This rotating piece carries the last three planets of a gearbox and drives a robot joint. z = 0 faces the planets; z runs outward.

- Planet pins: three, 16 h5, on a 60 mm circle, needing 13 mm of seat. Each carries 2,900 N, 5,800 in an emergency stop, 10.6 mm in front of z = 0.
- Two tapered bearings, 35 mm bore: z = 15.5 to 33.5 and 38.5 to 56.5, then a 1 mm shim and a 35 x 1.5 circlip. All of these go on from the outer end.
- Lip seal for 35 mm, z = 59 to 66.
- Joint: shoulder at z = 67, then 25 h7 x 50, key 8 x 7 x 40 set 5 mm from the tip, M10 x 22 end thread.
- Torque 260 Nm, 520 in an emergency stop; 2,100 N sideways at z = 92; 1,050 N axially.
- It turns in a 94 mm bore.
- 1,500 a year.

Disc and shaft are one piece, so no joint has to carry 520 Nm between them. Cut from 92 mm bar it would take 6 kg of steel for about 1.3 kg of part. At 1,500 a year I start from an upset forging in 42CrMo4, toughened to 30 HRC, then turn it, bore the pin seats, mill the keyway and grind the journals.

The disc is 92 mm across, 1 mm clear a side, and 15 thick. Its pin seats are 15.945 mm and 13.5 deep, so the pins press in 0.055 tight down to a floor. A 12 mm hole through the floor lets the air out.

A 42 mm step holds the first bearing 0.5 mm off the disc. The journal is 35.023 mm, but the seal's land is 34.98, so both bearings slide over it without scoring it.

Beside the keyway a 21 mm circle remains. At 520 Nm it sees 286 MPa in shear, against about 430 at yield.

CAD program (build123d, mm):

```python
"""Output shaft."""

import math
from build123d import *

ADAPTER_L, REAR_L, RING_L, FRONT_L = 50, 16.5, 98, 31
PILOT_L = 4
SHOULDER_L = 1
SHAFT_D, SHAFT_L = 25 - 0.01, 50  # the middle of 25 h7
SHAFT_FILLET = 0.5
KEY_W, KEY_H, KEY_L = 8, 7, 40  # DIN 6885 A
KEY_FROM_TIP, KEYWAY_DEPTH = 5, 4
KEYWAY_W = KEY_W - 0.03  # P9
EDGE, SMALL_EDGE, LEAD_IN = 0.5, 0.3, 1  # chamfers
X_REAR = ADAPTER_L
X_RING = X_REAR + REAR_L
X_FRONT = X_RING + RING_L
X_FACE = X_FRONT + FRONT_L
X_SHOULDER = X_FACE + PILOT_L + SHOULDER_L
X_TIP = X_SHOULDER + SHAFT_L
PITCH = {5: 0.8, 6: 1, 8: 1.25, 10: 1.5}  # ISO metric coarse
TAP_DRILL = {5: 4.2, 6: 5, 8: 6.8, 10: 8.5}
DRILL_POINT = 140
TAP_RUN_OUT = 3  # pitches of drilled hole under a thread
CONE_GRIP = 0.023
LONG_PIN_PRESS = 0.055
END_M, END_THREAD_L, CENTRE_D, CENTRE_ANGLE = 10, 22, 11, 60  # end thread, with a seat for the lathe's centre
BEARING_BORE = 35
CONE_W = 18
RIB_W = 5
ABUTMENT_D = 42
RELIEF_D, RELIEF_W = 34.4, 2  # run-out for the grinding wheel at a journal's shoulder
SHAFT_CLIP_T, SHAFT_GROOVE_D, SHAFT_GROOVE_W = 1.5, 33, 1.6  # DIN 471, 35 x 1.5
SHIM_T = 1
SEAL_W = 7
SEAL_LAND_D = BEARING_BORE - 0.02  # 35 h8: the cones pass over it without scoring it
OUTPUT_JOURNAL_D = BEARING_BORE + CONE_GRIP
X_SEAL = X_FACE + PILOT_L - SEAL_W
X_OUTPUT_CLIP = X_SEAL - SHAFT_CLIP_T
X_OUTER_BEARING = X_OUTPUT_CLIP - SHIM_T - CONE_W
X_RIB = X_OUTER_BEARING - RIB_W
X_INNER_BEARING = X_RIB - CONE_W
MODULE = 1.25
RING_TEETH, PLANETS = 72, 3
SUN_TEETH = (18, 24, 24)
PIN_D = 16
LONG_PIN_HOLE_D = PIN_D - LONG_PIN_PRESS
PIN_SHANK_L, PIN_VENT_D = (6.8, 6.8, 13.5), 12
OUTPUT_DISC_D, OUTPUT_DISC_T, DISC_GAP = 92, 15, 0.5  # it turns in a 94 bore
PLANET_TEETH = [(RING_TEETH - z) // 2 for z in SUN_TEETH]
PIN_CIRCLE_R = [MODULE * (s + p) / 2 for s, p in zip(SUN_TEETH, PLANET_TEETH)]
X_DISC = X_INNER_BEARING - DISC_GAP - OUTPUT_DISC_T


def polar(radius, degrees):
    return radius * math.cos(math.radians(degrees)), radius * math.sin(math.radians(degrees))


def bolt_circle(diameter, count, start=0):
    return [polar(diameter / 2, start + 360 * k / count) for k in range(count)]


def chamfered(corners):
    """(diameter, z) corners; a third number is the chamfer at that corner."""
    points = []
    for k, (d, z, *size) in enumerate(corners):
        if not size:
            points.append((d, z))
            continue
        for other in (corners[k - 1], corners[(k + 1) % len(corners)]):
            share = size[0] / math.hypot((other[0] - d) / 2, other[1] - z)
            points.append((d + (other[0] - d) * share, z + (other[1] - z) * share))
    return points


def half_section(corners):
    """The sketch that a turned piece is revolved from."""
    with BuildSketch(Plane.XZ) as sketch:
        with BuildLine():
            Polyline(*[(d / 2, z) for d, z in chamfered(corners)], close=True)
        make_face()
    return sketch.sketch


def groove(inner_d, outer_d, middle, width):
    return half_section([(inner_d, middle - width / 2), (outer_d, middle - width / 2), (outer_d, middle + width / 2), (inner_d, middle + width / 2)])


def point_length(d):
    return d / 2 / math.tan(math.radians(DRILL_POINT / 2))


def drilled_depth(m, length):
    return length + TAP_RUN_OUT * PITCH[m]


def blind_hole(d, depth, drill_d, drill_depth, edge):
    """A tapped or reamed hole with its chamfer and drill point, going down from z = 0."""
    with BuildPart() as hole:
        revolve(half_section([(0, 0), (d + 2 * edge, 0), (d, -edge), (d, -depth), (drill_d, -depth), (drill_d, -drill_depth), (0, -drill_depth - point_length(drill_d))]), Axis.Z)
    return hole.part


def facing_down(points, z=0):
    return [Location((x, y, z), (180, 0, 0)) for x, y in points]


def inside_corner(part, d, z):
    """The round edge where diameter d meets the shoulder at z."""
    return part.edges().filter_by(GeomType.CIRCLE).filter_by(lambda edge: abs(2 * edge.radius - d) + abs(edge.arc_center.Z - z) < 0.001)


PIN_HOLES = [bolt_circle(2 * r, PLANETS) for r in PIN_CIRCLE_R]
OUTPUT_L = X_TIP - X_DISC
OUTPUT_ABUTMENT = X_INNER_BEARING - X_DISC
OUTPUT_SHOULDER = X_SHOULDER - X_DISC
OUTPUT_GROOVE = X_OUTPUT_CLIP + SHAFT_CLIP_T - SHAFT_GROOVE_W / 2 - X_DISC
KEY_MIDDLE = OUTPUT_L - KEY_FROM_TIP - KEY_L / 2
KEY_FLOOR = SHAFT_D / 2 - KEYWAY_DEPTH

with BuildPart() as shaft:
    revolve(half_section([(0, 0), (OUTPUT_DISC_D, 0, EDGE), (OUTPUT_DISC_D, OUTPUT_DISC_T, EDGE), (ABUTMENT_D, OUTPUT_DISC_T), (ABUTMENT_D, OUTPUT_ABUTMENT),
                          (OUTPUT_JOURNAL_D, OUTPUT_ABUTMENT), (OUTPUT_JOURNAL_D, OUTPUT_GROOVE), (SEAL_LAND_D, OUTPUT_GROOVE),
                          (SEAL_LAND_D, OUTPUT_SHOULDER, EDGE), (SHAFT_D, OUTPUT_SHOULDER), (SHAFT_D, OUTPUT_L, LEAD_IN), (0, OUTPUT_L)]), Axis.Z)
    fillet(inside_corner(shaft, SHAFT_D, OUTPUT_SHOULDER), SHAFT_FILLET)
    revolve(groove(SHAFT_GROOVE_D, ABUTMENT_D, OUTPUT_GROOVE, SHAFT_GROOVE_W), Axis.Z, mode=Mode.SUBTRACT)
    revolve(groove(RELIEF_D, ABUTMENT_D, OUTPUT_ABUTMENT + RELIEF_W / 2, RELIEF_W), Axis.Z, mode=Mode.SUBTRACT)
    with BuildSketch(Plane.YZ.offset(KEY_FLOOR)):
        with Locations((0, KEY_MIDDLE)):
            SlotOverall(KEY_L, KEYWAY_W, rotation=90)
    extrude(amount=KEY_H, mode=Mode.SUBTRACT)
    with Locations((0, 0, OUTPUT_L)):
        add(blind_hole(END_M, END_THREAD_L, TAP_DRILL[END_M], drilled_depth(END_M, END_THREAD_L), SMALL_EDGE), mode=Mode.SUBTRACT)
        CounterSinkHole(END_M / 2, CENTRE_D / 2, END_THREAD_L, CENTRE_ANGLE)
    with Locations(*facing_down(PIN_HOLES[2])):
        CounterSinkHole(LONG_PIN_HOLE_D / 2, LONG_PIN_HOLE_D / 2 + SMALL_EDGE, PIN_SHANK_L[2], 90)
        Hole(PIN_VENT_D / 2, OUTPUT_DISC_T)

result = shaft.part
```
